A welding torch's stem comes out of a spring-loaded mount, and the gap between them must be kept free of dust and spatter.

- Datum: the front edge of the mount's round body, 51 mm across. A groove 3 mm wide and 0.8 mm deep runs round the body from 19 to 22 mm behind that edge.
- A nose 42 mm across stands 2 mm ahead of it.
- The stem is 26 mm across. A set screw that must stay in reach begins 23.5 mm ahead of the datum.
- Behind, the body is free for 35 mm.
- When the torch is knocked, the stem moves 6 mm back or tilts 10°, then returns. The cover must not hold it off its seat.
- It is fitted and changed by hand, without clips.
- 3,000 a year.

The cover has to follow the stem without steering it, so it is soft rubber with a cone between two grips. Chloroprene is chosen because it doesn't keep burning when a spark lands on it.

The long grip covers 25 mm of the body. Its bore is 48.5 mm on a 51 mm body, a stretch of 5 %, and a bead inside drops into the groove, so it stays on without a clip. At the stem a lip of 25.5 mm bore and 2 mm wall keeps dust out with a stretch of 2 %, which still lets the stem slide. Moulded bores vary by a few tenths of a millimetre, and with a bore of 26 mm, the stem's own size, a wide one would stand off the stem.

Between them a cone, about 2 mm thick once it is stretched on, bends with the stem. It clears the mount's nose by more than 1 mm along the axis. The boot ends 15 mm ahead of the body and leaves the set screw free.

It is compression moulded round a core and stretched off it, so the bead needs no split core. The program draws it as moulded, inside and out. The grip and the cone's wide end are 52.7 mm across in the mould and 55 mm on the body, where the grip's wall thins from 2.1 to 2 mm. Moulded at 55 mm, the grip would be 3.25 mm thick and the cone up to 2.7 mm, which bends less easily with the stem.

The part in FreeCAD (millimetres):

```python
"""Boot. z runs forward along the stem; the front edge of the mount's body, the brief's datum, is at z = 53."""

import math

import FreeCAD as App
import Part
from FreeCAD import Vector


class MOUNT:
    body_r = 25.5
    body = 53
    boot = (28, 54.5, 68)
    boot_r = 26.35
    stem_r = 13
    bead = (31, 34, 0.8)
    stretch = 1.25
    lip_stretch = 0.25


class Round(float):
    """As the third value of a profile's point it rounds that corner; a plain number chamfers it."""


def corners(points):
    """A closed profile as (start, middle of the arc or None, end) for each of its lines and arcs."""
    marks = []
    for before, point, after in zip([points[-1], *points], points, [*points[1:], points[0]]):
        at = Vector(point[0], 0, point[1])
        if len(point) == 2:
            marks.append((at, None))
            continue
        back = (Vector(before[0], 0, before[1]) - at).normalize()
        ahead = (Vector(after[0], 0, after[1]) - at).normalize()
        half, size = math.acos(back.dot(ahead)) / 2, point[2]
        leg = size / math.tan(half) if isinstance(size, Round) else size
        middle = at + (back + ahead).normalize() * (size / math.sin(half) - size) if isinstance(size, Round) else None
        marks += [(at + back * leg, middle), (at + ahead * leg, None)]
    return [(a, middle, b) for (a, middle), (b, _) in zip(marks, [*marks[1:], marks[0]]) if (b - a).Length > 1e-6]


def section(points):
    """Half the section of a round piece, from (radius, z) points."""
    edges = [Part.Arc(a, m, b).toShape() if m else Part.LineSegment(a, b).toShape() for a, m, b in corners(points)]
    return Part.Face(Part.Wire(edges))


def boot_bead():
    r, (low, high, depth) = MOUNT.body_r, MOUNT.bead
    return [(r, low), (r - depth, low + 0.4), (r - depth, high - 0.4), (r, high)]


def boot_profile():
    m, (start, knee, end) = MOUNT, MOUNT.boot  # drawn as moulded, before body and stem stretch it
    lip = m.stem_r - m.lip_stretch
    return [(m.boot_r, start, Round(1)), (m.boot_r, knee, Round(3)), (lip + 2, end - 4.5, Round(6)), (lip + 2, end, Round(0.8)), (lip, end),
            (lip, end - 5.5, Round(5)), *[(r - m.stretch, z) for r, z in [(m.body_r, m.body + 0.5), *boot_bead()[::-1], (m.body_r, start)]]]


boot = section(boot_profile()).revolve(Vector(0, 0, 0), Vector(0, 0, 1), 360)

result = boot
Part.show(result)
```
